- **Job:** join a wide clear canister to the narrower neck of a gumball hopper, and lead 25.4 mm balls down into it.
- **Datum:** vertical axis; z = 0 at the top of the hopper's neck.
- **Below:** neck bore 132 mm, with a flat rim to 136 mm. Inside it lies a plastic flange, 130.8 mm across, top at z -1, which must be held down.
- **Above:** canister foot at z 20.5, 192.2 mm inside and 197.2 mm outside. It has a notch at the front, 6.5 mm wide and 3 mm high, and must not turn.
- **Side rods:** two, 5 mm across, upright, 56 mm either side of the axis. They must locate this part.
- **Loads:** 790 N of clamping from canister to neck; 28 N of balls.
- **Limit:** 240 mm across.
- **Seen by buyers**, indoors, handled with sticky hands.
- 20,000 a year.

The ring is a funnel from a 190 mm mouth to a throat of about 127 mm, five balls wide. Its main slope is 30 degrees, so balls roll inward, and its wall there is about 2.1 mm thick. At the bend just above the neck, about 71 mm from the axis, the wall thins to 1.4 mm.

Die-cast zinc, chromed, suits a visible ring that carries the clamping force from the canister's foot at about 97 mm radius in to the neck at 67 mm. All its shapes open up or down, so the die needs no slides.

A rim stands 3.3 mm up around the canister's foot, with about 0.5 mm of play a side, and brings the ring to 204 mm across. A lug 6 mm wide and 2.5 mm high fits the notch and keeps the canister from turning. Below, the ring rests on the neck's rim, and a 1 mm spigot reaches into the bore and holds the flange down.

Two ears, 2.2 mm thick, reach inward over the side rods. Their 5.8 mm holes keep the ring itself from turning.

The model, in FreeCAD:

```python
"""Adapter ring. Here z = 0 lies 178.5 mm below the top of the hopper's neck, and the front is toward -Y."""

import FreeCAD as App
import Part
from FreeCAD import Vector
from math import radians, sin, tan

NECK_TOP = 178.5
CANISTER_FOOT = 199
DRAFT = 2
WALL = 2.2
SEAT_Z = 175.5
FLANGE_T = 2
RING_TOP = [(63.4, 178.5), (67, 181.5, 2), (71, 182, 2), (75, 187.2, 3), (95, CANISTER_FOOT), (99.1, CANISTER_FOOT, 0.4), (99.3, 202.3, 0.8), (101.8, 202.3, 1.2), (102, 199)]
RING_UNDER = [(101.8, 197, 1.5), (95.6, 196.9), (76.5, 185.6, 5), (70.5, 179.6, 3), (68, NECK_TOP), (65.7, NECK_TOP), (65.5, SEAT_Z + FLANGE_T), (63.3, SEAT_Z + FLANGE_T)]
KEY_AT, KEY_W, KEY_H = 97.4, 6, 2.5  # the ring's lug in the canister's foot
SIDE_ROD_AT = 56


def slope(angle):
    return tan(radians(angle))


def outline(points):
    """A face through (x, z) or (x, z, corner radius)."""
    corners = [Vector(p[0], 0, p[1]) for p in points]
    starts, ends, arcs = [], [], []
    for i, (x, z, *radius) in enumerate(points):
        corner = corners[i]
        start = end = corner
        arc = None
        if radius:
            r = radius[0]
            back = (corners[i - 1] - corner).normalize()
            ahead = (corners[(i + 1) % len(corners)] - corner).normalize()
            half = back.getAngle(ahead) / 2
            start = corner + back * (r / tan(half))
            end = corner + ahead * (r / tan(half))
            middle = corner + (back + ahead).normalize() * (r / sin(half) - r)
            arc = Part.Arc(start, middle, end).toShape()
        starts.append(start)
        ends.append(end)
        arcs.append(arc)

    edges = []
    for i, arc in enumerate(arcs):
        if arc:
            edges.append(arc)
        edges.append(Part.LineSegment(ends[i], starts[(i + 1) % len(starts)]).toShape())
    return Part.Face(Part.Wire(edges))


def turned(points):
    """A section of (radius, z) revolved about Z."""
    return outline(points).revolve(Vector(0, 0, 0), Vector(0, 0, 1), 360)


def drafted_block(base, length, width, height):
    """A block centred on base in X and Y, narrowing upward by DRAFT."""
    sections = []
    for z in (0, height):
        x = length / 2 - z * slope(DRAFT)
        y = width / 2 - z * slope(DRAFT)
        sections.append(Part.makePolygon([
            base + Vector(-x, -y, z),
            base + Vector(x, -y, z),
            base + Vector(x, y, z),
            base + Vector(-x, y, z),
            base + Vector(-x, -y, z),
        ]))
    return Part.makeLoft(sections, True, True)


land = SEAT_Z + FLANGE_T
ring = turned(RING_TOP + RING_UNDER)

# keeps the canister from turning
key = drafted_block(Vector(0, -KEY_AT - 0.6, CANISTER_FOOT - 0.5), KEY_W, 4.5, KEY_H + 0.5)
ring = ring.fuse(key)

# ears on the side rods
ears = [
    drafted_block(Vector(x, 0, land), 13.6, 11, WALL)
    for x in (SIDE_ROD_AT + 1.8, -SIDE_ROD_AT - 1.8)
]
ring = ring.multiFuse(ears).removeSplitter()
for x in (SIDE_ROD_AT, -SIDE_ROD_AT):
    ring = ring.cut(
        Part.makeCone(5.8 / 2 - WALL * slope(DRAFT), 5.8 / 2, WALL, Vector(x, 0, land))
    )

result = ring
Part.show(result)
```
